A laser scanner stands in a cut-off corner of a vehicle's deck, with nothing over it. Give it a roof against dropped tools and hands.

Datum: the scanner's axis, at the level of the deck's upper face. The scanner's head is up to 70 mm across and ends 5 mm below the datum. It looks out sideways, so nothing may hang down in front of it. The deck is 3 mm steel sheet. Its straight edge runs 93 mm from the axis, with a flange folded down along it to an outer radius of 6 mm.

At one of the two places a sliding platform passes 8 mm above the deck. Reckon with a hand leaning on the outer rim, 100 N. The rooms are dry, and surfaces are wiped often. The yearly number is 120.

A flat tongue is enough: 3 mm stainless 304, laser-cut, lying on the deck and reaching out over the scanner. It needs no paint that wiping could wear off. It ends in a 50 mm radius about the axis, 15 mm more than the largest head. The laser leaves the edges of its outline sharp, just where hands lean and wipe, so the upper and the lower one are broken by 0.3 mm all round.

The deck's flat face ends 6 mm inside its edge, where the fold begins, and from there to the rim is 149 mm. A force of 100 N there gives 14.9 N m, and a section of 100 x 3 mm sees 99 N/mm². The rim sinks about 2.5 mm, so it stays off the scanner.

The tongue runs back to 122 mm, with two M4 holes at 108 mm, 15 mm in from the deck's edge and clear of the folded flange. They are countersunk, because a raised head would eat into the 5 mm left under the platform.

The model, in build123d:

```python
"""Scanner roof. Its screws are sunk: at one of its two places the platform passes over it."""

from build123d import *

def both(size, middle=0):
    return (middle - size, middle + size)


def grid(xs, ys):
    return [(x, y) for x in xs for y in ys]


def on_z(points, z):
    return [(x, y, z) for x, y in points]


UP = (0, 0, 1)
CLEAR = {3: 3.4, 4: 4.5, 5: 5.5, 6: 6.6, 8: 9, 10: 11, 12: 13.5, 16: 17.5, 20: 22}  # ISO 273 medium
ROOF_T = 3
ROOF_HOLES = grid((-108,), both(22))
SHEET_BREAK = 0.3  # cut edges that a hand meets
CUT = Mode.SUBTRACT
BELOW = (Align.CENTER, Align.CENTER, Align.MAX)


def facing(point, way):
    return Plane(point, z_dir=way).location


def span(x0, x1, y0, y1, r=0, mode=Mode.ADD):
    with Locations(((x0 + x1) / 2, (y0 + y1) / 2)):
        if r:
            RectangleRounded(abs(x1 - x0), abs(y1 - y0), r, mode=mode)
        else:
            Rectangle(abs(x1 - x0), abs(y1 - y0), mode=mode)


def round_off(sketch, points, r):
    fillet([sketch.vertices().sort_by_distance((x, y, 0))[0] for x, y in points], r)


def bores(points, way, d, depth, mode=CUT):
    """Round holes into the face that looks along way."""
    with Locations(*(facing(p, way) for p in points)):
        Cylinder(d / 2, depth, align=BELOW, mode=mode)


def countersunk(points, way, m, through):
    bores(points, way, CLEAR[m], through)
    with Locations(*(facing(p, way) for p in points)):
        Cone(0.5 * m, 1.12 * m, 0.62 * m, align=BELOW, mode=CUT)


with BuildPart() as part:
    with BuildSketch() as plan:
        Circle(50)
        span(-122, 0, -50, 50)
        round_off(plan, [(-122, -50), (-122, 50)], 8)
    extrude(amount=ROOF_T)
    chamfer([edge for face in part.faces().filter_by(Axis.Z) for edge in face.edges()], SHEET_BREAK)  # before the holes, so the outline alone
    countersunk(on_z(ROOF_HOLES, ROOF_T), UP, 4, ROOF_T)

result = part.part
```
